A toy puppy's neck rim carries a lit collar that should look like a dog's studded collar. It is made as two equal halves that meet on the dog's middle plane; this is one of them.

Datum: the rim's axis, the middle plane, and the level of the rim's holes.
- The rim is 66.4 mm across and runs from 5.4 mm below that level, where the body begins, to 4.7 mm above it.
- Two 4.2 mm holes in the rim, square to the middle plane, lie 18.45 mm either side of the axis and locate the collar.
- Two 3 mm red lamps, 11 mm either side of the axis, point away from the middle plane; their tips stand 32.8 mm from it, proud of the rim.
- The lamps' light must show all round.
- A child will pick at it.
- 400,000 a year.

The lamps stand proud of the rim and must light the whole collar, so the half is a hollow channel, open toward the rim, in clear red polycarbonate. It is injection moulded. Because the channel opens inward, one core draws straight out across the middle plane, without a slide.

The band is half an ellipse in section, 10.4 mm wide, so it fits above the body with 0.2 mm to spare. Its inner radius of 33.35 mm leaves 0.15 mm round the rim. Walls are 1.3 mm; the hollow reaches a radius of 36.9 mm, about 2 mm beyond the lamps' tips.

Studs of 4 mm radius sit every 60 degrees. Two are whole and one at each end is cut in half, so that two halves make six. A full ball there would catch in the outer half of the mould: below its widest line, on the side toward the nearer end of the band, it would be undercut by a little over 0.1 mm. So each whole stud runs on from that line toward the middle plane, with 1 degree of draft, until it meets the band about 1 mm further on. Two 3.9 mm pegs stand behind the whole studs. They are parallel, so both enter the rim's holes in one straight push, and they place the half for gluing.

The model, in OpenSCAD:

```openscad
// Collar half. Studded, and hollow for the lamps' light.

$fn = 96;

DRAFT = 1;
LEAST_DRAFT = 0.6;
GAP = 0.15;
LEAD_IN = 0.3;
RIM_R = 33.2;
COLLAR_R = 38.2;
COLLAR_HALF = 5.2;
COLLAR_WALL = 1.3;
COLLAR_PEG = 4;
STUD_R = 4;
STUD_RING = 36.9;
STUDS = 6;
STUD_FOOT = 1.5;  // how far a whole stud runs on below its widest line, to end within the band
COLLAR_PEG_X = STUD_RING * cos(360 / STUDS);
STUD_Z = STUD_RING * sin(360 / STUDS);  // widest line of the whole studs

function lean(z0, z1, draft) = abs(z1 - z0) * tan(draft);

// A pin with a lead-in at its tip z0, d across there and growing with the draft up to z1.
module spigot(x, d, z0, z1, draft = DRAFT) {
    translate([x, 0, z0])
        rotate_extrude()
            polygon([
                [0, 0],
                [d / 2 - LEAD_IN, 0],
                [d / 2 + lean(0, LEAD_IN, draft), LEAD_IN],
                [d / 2 + lean(z0, z1, draft), z1 - z0],
                [0, z1 - z0]
            ]);
}

module above(z) {
    translate([-200, -200, z])
        cube([400, 400, 200]);
}

// The collar's band about Y, less a wall.
module collar_ring(wall) {
    inner = RIM_R + GAP;
    rotate([90, 0, 0])
        rotate_extrude($fn = 180)
            difference() {
                translate([inner, 0])
                    scale([COLLAR_R - inner - wall, COLLAR_HALF - wall])
                        circle(r = 1, $fn = 96);
                square([2 * (inner - wall), 4 * COLLAR_HALF], center = true);
            }
}

// Half a ball that runs on with draft into the band, so that it leaves the outer half of the mould.
module whole_stud(x) {
    translate([x, 0, STUD_Z])
        rotate_extrude()
            polygon(concat(
                [[0, -STUD_FOOT], [STUD_R + lean(0, STUD_FOOT, DRAFT), -STUD_FOOT]],
                [for (i = [0 : 24]) STUD_R * [cos(i * 90 / 24), sin(i * 90 / 24)]]
            ));
}

difference() {
    intersection() {
        union() {
            collar_ring(0);
            for (s = [-1, 1]) {
                translate([s * STUD_RING, 0, 0])
                    sphere(r = STUD_R);  // cut in half at the ends
                whole_stud(s * COLLAR_PEG_X);
            }
        }
        above(0);
    }
    collar_ring(COLLAR_WALL);
}

// pegs behind the studs
for (s = [-1, 1])
    spigot(s * COLLAR_PEG_X, COLLAR_PEG - 0.1, 25.5, 33.3, LEAST_DRAFT);
```
